The network chip in a small pluggable module sits on top of a 1.0 mm circuit board and sheds its heat downward, through vias, into a metal base. Something has to fill the gap. The base has a flat pedestal, 5 × 5 mm, directly below the chip, and its top is 0.8 mm from the board's underside. Both faces are rigid. The board is lowered onto it from above and held by one small M1.6 screw about 11 mm away, so it can't be pressed hard. Allow for 1.5 W at the worst, at 0 to 70 °C. One per module, 300,000 a year.

Two rigid faces and a light clamp call for something soft, so this is a ceramic-filled silicone gap pad, tacky enough to stay on the pedestal during assembly.

It covers the 5 × 5 mm pedestal, bar the corners. At 1.0 mm thick it is squeezed by 0.2 mm in the 0.8 gap, which keeps both faces wetted when casting and board vary a little.

With a 3 W/m·K grade, the full 1.5 W gives 1.5 × 0.0008 / (3 × 0.000025) = 16 K across it.

It is die cut from sheet. The 0.5 mm corner radii suit a steel-rule die.

The part in CadQuery (millimetres):

```python
"""Thermal pad, as cut and not yet squeezed."""

import cadquery as cq

PAD = 5
PAD_R = 0.5
PAD_T = 1
length = PAD
width = PAD
corner = PAD_R
t = PAD_T

sheet = (
    cq.Workplane("XY")
    .rect(length, width)
    .extrude(t)
    .edges("|Z")
    .fillet(corner)
)

result = sheet
```
